- The downfeed of a grinder is driven by a ratchet. On each back stroke the pawl drags the worm shaft backward with about 0.2 N m. This pad rubs on the shaft and holds it still.
- Datum: the axis of the steel shaft, 18 mm in diameter.
- The pad slides in a radial hole of 10.2 mm. The hole opens 12 mm from the axis into the space round the shaft.
- Behind the pad is a coil spring, 9.5 mm outside and 17.5 mm long when free and 14 mm long when fitted, that pushes with 118 N. The screw behind it stands 35 mm from the axis, and its thread lets it go 3 mm further in.
- In rapid travel the shaft turns at 1,140 rpm for up to 52 seconds.
- The shaft must not be scored.
- 60 a year.

Friction has to exceed 0.2 N m without harming the shaft. At an estimated friction of 0.2, the pad gives 118 N x 0.2 x 9 mm = 0.21 N m. The shaft's bearings take the same push from the other side and add their own friction. The total still has to be tested.

The pad's end is hollowed to the shaft's radius of 9 mm, so it bears 8 mm wide from the start. A flat end would touch the round shaft along a line, and would have to wear 1 mm deep to bear as widely. Each millimetre of wear costs 118 N / 3.5 mm = 34 N of push, so wearing in would leave 84 N and 0.15 N m. The hollowed end wears more slowly, but it wears too, and after only 0.2 mm the pad alone is down to 0.2 N m. The screw has to be turned in by as much as the pad wears, which its thread allows for 3 mm.

Rapid travel decides the material. The shaft's surface then runs at 1.07 m/s, so the pad turns 118 N x 0.2 x 1.07 m/s = 25 W into heat. Phenolic laminate does not melt, and it is softer than the steel shaft.

The pad is a 10 mm cylinder with 0.2 mm of play, so it follows the shaft freely. Its 12 mm length, from the middle of the hollow, fills the space between shaft and spring and leaves about 9 mm guided in the hole. The hollow's sides reach 1 mm further, into the space beside the shaft. The hollow has to lie along the shaft, so a slot across the outer end shows its direction, and a screwdriver turns the pad there before the spring goes in. It is turned from rod and parted off, then hollowed with an 18 mm cutter and slotted with a saw.

The model, in CadQuery:

```python
"""Drag pad, along z. Its hollow end rubs on the shaft, which runs along x; the hollow's middle is at z = 0, 9 mm from the shaft's axis."""

import cadquery as cq

LEAD_IN = 0.5
DRAG_PAD = (10, 12)  # diameter, and length from the middle of the hollow
SHAFT_D, HOLLOW = 18, 1  # the hollow's depth
SLOT = 1  # width and depth

# rubs on the worm shaft with about 0.21 N m, while the pawl drags it backward with about 0.2
d, length = DRAG_PAD
pad = cq.Workplane("XY").workplane(offset=-HOLLOW).circle(d / 2).extrude(HOLLOW + length).faces("<Z or >Z").edges().chamfer(LEAD_IN)

# hollowed to the shaft's radius, so that it needn't wear in; the slot runs the same way, and takes a screwdriver
shaft = cq.Workplane("YZ").center(0, -SHAFT_D / 2).circle(SHAFT_D / 2).extrude(d, both=True)
pad = pad.cut(shaft).faces(">Z").workplane().rect(2 * d, SLOT).cutBlind(-SLOT)

result = pad
```
